A spray drone's tank holds 16 litres of pesticide mix and is lifted out by hand for every refill or change, 10,000 tanks a year. Measured from the outlet's axis and rim, it drops into a bay 230 mm wide and 186 mm fore and aft, with guide ribs 225.4 mm apart across it, 62 mm before and behind the axis, and its load of 157 N rests on two rails 320 mm up, which run from 115 to 150 mm either side. Below, a self-closing valve screws on to a 60 mm neck with 6 mm of thread lead; the filler takes a 96 mm strainer and a cap with 8 mm of lead, and must be reachable from the left. It has to drain fully and survive sun, washing and drops.

A closed vessel with a handle and two necks, in a plastic that pesticides don't attack, points to blow-moulded HDPE, in a grade that resists sunlight and stress cracking by wetting agents. It is blown through the outlet neck, and the mould parts through handle and filler.

The body is 226 × 184 mm with a 2.5 mm wall and holds 16.3 litres, 16 of them to the filler's lip. Above the rails it widens on both sides into shoulders that carry the weight, so in the drone the outlet below bears none. The left shoulder rises into a spout, and the filler leans 28° outward on it for pouring from the side.

The floor falls 7 mm toward the outlet. The shoulders' undersides rise outward by 3°, so that they drain into the body; level ones would hold back a millilitre or two on each side until the tank was tipped both ways. The weight therefore bears on the rails' inner edges, which bed into the HDPE by about 0.1 mm. A groove 9 mm deep in the rear face stiffens it against bulging. The handle is a hollow 28 mm bar with 32 mm of room for fingers beneath. Both necks have round threads, because blowing can't form sharp ones. The sides taper by 1° from the parting plane and so clear the ribs.

On bare ground the tank doesn't stand safely. The valve reaches 4 mm below the rim and the two feet end 4 mm above it, so the whole weight stands on the valve's ring, 68 mm across, and a full tank tips over forward or back at about 8°. Longer feet don't cure this: hollow ones would keep liquid, and solid ones can only be pinched in the seam, all in one line. So the tank is set down in a filling stand, one with each drone, which is asked of the designer of the ground equipment. It carries the shoulders as the drone does, on two rails 230 mm apart and 340 mm up, which leaves 16 mm under the valve. Stops 20 mm high and 130 mm apart keep the shoulders, up to 122 mm deep, from sliding off the rails' ends. With the stand's feet 300 mm apart both ways, a full tank's centre of mass lies about 250 mm up, and it tips only beyond 25°. An in-mould label on the front warns against setting a full tank down without the stand.

The model, in build123d:

```python
"""Tank. The outlet's axis is x = y = 0 and its rim lies at z = 220; x points right, y forward and z up."""

import math
from build123d import *

DRAFT = 1
SHELL = 2  # lid on the rails
SIDES = (-1, 1)
LEFT = [-1, 0, 0]
RAIL_TOP = 538
TANK_HALF = 113
TANK_DEEP = 184
TANK_WALL = 2.5
TANK_BOTTOM, TANK_TOP, TANK_FALL, TANK_FEET = 236, 632, 7, 224  # the floor falls to the outlet
TANK_REST = RAIL_TOP + SHELL
RAIL_EDGE, SHOULDER_RISE = 115, 3  # from the rails' inner edges the shoulders rise outward by this angle, so that they drain
FILLER, FILLER_TILT, FILLER_D, FILLER_H = (-137, 643), 28, 96, 24
OUTLET_D, OUTLET_Z = 60, 220
RIDGE_R, FILLER_LEAD, FILLER_RIDGE, OUTLET_LEAD, OUTLET_RIDGE = 2, 8, -13, 6, 2.5  # round neck threads and their starts from the rims
HANDLE_D, HANDLE_Z = 28, 678
CUT = Mode.SUBTRACT


def spot(place, x=0, y=0, z=0):
    return list((place * Pos(x, y, z)).position)


FILLER_AT = Pos(FILLER[0], 0, FILLER[1]) * Rot(0, -FILLER_TILT, 0)


def drafted(sketch, z0, z1, angle=DRAFT, on=Plane.XY):
    """The sketch at z0, extruded to z1 and narrowing on the way."""
    solids = [Solid.extrude_taper(face, (0, 0, abs(z1 - z0)), angle) for face in sketch.faces()]
    return [on.location * Pos(0, 0, z0) * (solid if z1 > z0 else solid.mirror(Plane.XY)) for solid in solids]


def pegs(places, d, z0, z1, angle=DRAFT, on=Plane.XY):
    """Round bosses or core pins, d across at z0 and narrowing toward z1."""
    tip = d / 2 - abs(z1 - z0) * math.tan(math.radians(angle))
    planes = [Plane((x, y, z0), x_dir=(0.6, 0.8, 0), z_dir=(0, 0, z1 - z0)) for x, y in places]
    return [on.location * (Solid.make_cone(d / 2, tip, abs(z1 - z0), plane) if angle else Solid.make_cylinder(d / 2, abs(z1 - z0), plane)) for plane in planes]


def rod(d, z0, z1, on=Plane.XY, at=(0, 0), angle=0):
    return pegs([at], d, z0, z1, angle, on)[0]


def outline(points, radius=0, inset=0):
    with BuildSketch(mode=Mode.PRIVATE) as sketch:
        Polygon(*points, align=None)
        if inset:
            offset(amount=-inset, kind=Kind.INTERSECTION)
        if radius:
            fillet(sketch.vertices(), radius)
    return sketch.sketch


def slot(a, b, width):
    a, b = Vector(a), Vector(b)
    with BuildSketch(mode=Mode.PRIVATE) as sketch:
        with Locations((a + b) / 2):
            SlotCenterToCenter((b - a).length, width, rotation=math.degrees(math.atan2(b.Y - a.Y, b.X - a.X)))
    return sketch.sketch


def crowned(sketch, z0, z1, angle, radius):
    """A drafted body with all edges rounded but those of its rim at z0."""
    body = drafted(sketch, z0, z1, angle)[0]
    return body.fillet(radius, [edge for edge in body.edges() if abs(edge.center().Z - z0) > 0.01])


def cupped(sketch, z0, z1, angle, radius):
    """A drafted body with the edges of its far face rounded."""
    body = drafted(sketch, z0, z1, angle)[0]
    return body.fillet(radius, [edge for edge in body.edges() if abs(edge.center().Z - z1) < 0.01])


def slab(points, deep, radius, corner=0):
    """A body of the tank: a side outline, drafted both ways from the parting plane and rounded all over."""
    half = (cupped if corner else crowned)(outline(points, corner), 0, deep / 2, DRAFT, radius)
    return [Plane.XZ.location * half, Plane.XZ.location * half.mirror(Plane.XY)]


def neck_thread(d, lead, start, quarters, play=0):
    """A round ridge on a neck, quarter turn by quarter turn."""
    with BuildPart(mode=Mode.PRIVATE) as ridge:
        with BuildLine() as path:
            Helix(lead, lead / 4, d / 2 - 0.2)
        with BuildSketch(Plane((d / 2 - 0.2, 0, 0), x_dir=LEFT, z_dir=(0, 1, 0))):
            Circle(RIDGE_R + play)
        sweep(path=path.line, is_frenet=True)
    return [Pos(0, 0, start + k * lead / 4) * Rot(0, 0, 90 * k) * ridge.part for k in quarters]


def thread_tip(d, lead, start, quarter, onward):
    """Beyond this quarter the ridge runs out to a point in the neck."""
    with BuildPart(mode=Mode.PRIVATE) as tip:
        for turn, sunk, r in ((0, 0.2, RIDGE_R), (18 * onward, 0.6, 0.3)):
            with BuildSketch(Plane(Pos(0, 0, lead * turn / 360) * Rot(0, 0, turn) * Plane((d / 2 - sunk, 0, 0), x_dir=LEFT, z_dir=(0, 1, 0)).location)):
                Circle(r)
        loft()
    return Pos(0, 0, start + quarter * lead / 4) * Rot(0, 0, 90 * quarter) * tip.part


def tank_body(inset):
    """The tank's outside, or with its wall as inset the room in it."""
    def side(points):
        return [(v.X, v.Y) for v in outline(points, inset=inset).faces()[0].outer_wire().order_edges() for v in [v @ 0]]

    def rest(x):
        """Height of the shoulders' underside."""
        return TANK_REST + (abs(x) - RAIL_EDGE) * math.tan(math.radians(SHOULDER_RISE))

    low, high = (spot(FILLER_AT, x=s * 64) for s in SIDES)
    sump, ridge = OUTLET_D / 2 + 6, (FILLER_D - 3.25 * inset, FILLER_LEAD, FILLER_H + FILLER_RIDGE)
    barrel = [(1 - TANK_HALF, TANK_BOTTOM + TANK_FALL), (-sump, TANK_BOTTOM), (sump, TANK_BOTTOM), (TANK_HALF - 1, TANK_BOTTOM + TANK_FALL), (TANK_HALF, TANK_TOP), (-TANK_HALF, TANK_TOP)]
    spout = [(-40, rest(-40)), (-40, 610), (high[0], high[2]), (low[0], low[2]), (low[0], TANK_REST + 16), (-135, rest(-135))]
    shoulder = [(60, rest(60)), (139, rest(139)), (139, 585), (109, TANK_TOP - 6), (60, TANK_TOP - 6)]
    groove = slot((0, 312), (0, 500), 26 + 2 * inset / math.cos(math.radians(25)))
    with BuildPart() as handle:
        with BuildLine() as grip:
            FilletPolyline((-78, 0, 625), (-66, 0, HANDLE_Z), (77, 0, HANDLE_Z), (95, 0, 605), radius=24)
        with BuildSketch(Plane(grip.wire() @ 0, x_dir=(0, 1, 0), z_dir=grip.wire() % 0)):
            Circle(HANDLE_D / 2 - inset)
        sweep(path=grip.wire())
    lobes = [solid(*slab(side(spout), 122 - 2 * inset, 10 - inset)), solid(*slab(side(shoulder), 112 - 2 * inset, 10 - inset)), handle.part,
             rod(FILLER_D - 2 * inset, -8, FILLER_H + inset, Plane(FILLER_AT)), rod(OUTLET_D - 2 * inset, OUTLET_Z - inset, TANK_BOTTOM + 8)]
    with BuildPart() as body:
        add(slab(side(barrel), TANK_DEEP - 2 * inset, 19 - inset, 23 - inset))
        add(Plane.XZ * cupped(groove, TANK_DEEP / 2 + 2, TANK_DEEP / 2 - 9 - inset, 25, 3 + inset), mode=CUT)
        for lobe in lobes:
            add(lobe)
            fillet(body.edges(Select.NEW), 2 + inset)
        add([FILLER_AT * part for part in (*neck_thread(*ridge, range(-3, 5)), thread_tip(*ridge, -3, -1), thread_tip(*ridge, 5, 1))])  # two turns
        add(neck_thread(OUTLET_D - 3.25 * inset, OUTLET_LEAD, OUTLET_Z + OUTLET_RIDGE, range(4)))
        if not inset:  # the feet are pinched solid in the seam, so that nothing stays in them
            foot = [(74, TANK_FEET), (106, TANK_FEET), (110, TANK_BOTTOM + 24), (64, TANK_BOTTOM + 8)]
            add([half for s in SIDES for t in SIDES for half in drafted(outline([(s * x, z) for x, z in foot[::s]]), 0, t * 0.6 * TANK_WALL, 3, Plane.XZ)])
    return body.part


def solid(*adds, less=()):
    with BuildPart() as part:
        add(list(adds))
        if less:
            add(list(less), mode=CUT)
    return part.part


with BuildPart() as tank:
    add(tank_body(0))
    add(tank_body(TANK_WALL), mode=CUT)

result = tank.part
```
